Each of sixteen heat-sink sections in a thermoelectric chiller passes about 100 W from a flat aluminium base into fan-driven air. The base is 258 mm wide across the air stream; along the stream half the sections sit between two rows of clamp screws 56 mm apart, and half between such a row and the base's edge 51 mm away; the screws' 9 mm washers must stay reachable from above. Sections on the underside stand on slide strips 45 mm from the base and share the weight of a 5 kg assembly among four of them. Air passes at roughly 4 m/s in a clean laboratory, the section is bonded to the base, and 9,600 are needed a year.

To shed 100 W with a small temperature rise, the section needs far more surface than its footprint. Folding one thin strip of 1050 aluminium gives it without machining, and the metal conducts well.

The strip is 0.4 mm thick, folded 45 mm high at 3 mm pitch into 85 fins. That gives 85 x 2 x 44 x 45 mm, about 0.34 m². At an assumed 30 W/m²K and 70% fin efficiency, 100 W needs about 14 K. Gaps of 2.6 mm let the air through.

The folds have flat crests. On one side they give the adhesive an area to hold, and on the other they rest on the slide strips.

The pack is 252.4 mm wide, inside the base. Its 44 mm length leaves 1.5 mm to the washers, and 1 mm to the base's edge in the outer places.

The part in CadQuery (millimetres):

```python
"""Fin pack."""

import cadquery as cq

FIN_T, FIN_PITCH, FIN_H, FINS = 0.4, 3, 45, 85
PACK_L = 44

low, high = FIN_T, FIN_H - FIN_T
near, far = [], []
for k in range(FINS):
    left, right = k * FIN_PITCH - FIN_T / 2, k * FIN_PITCH + FIN_T / 2
    if k % 2:
        near += [(right, FIN_H), (right, low)]
        far += [(left, high), (left, 0)]
    else:
        near += [(left, low if k else 0), (left, FIN_H)]
        far += [(right, 0), (right, high if k < FINS - 1 else FIN_H)]

pack = cq.Workplane("XZ").polyline(far + near[::-1]).close().extrude(-PACK_L)

result = pack
```
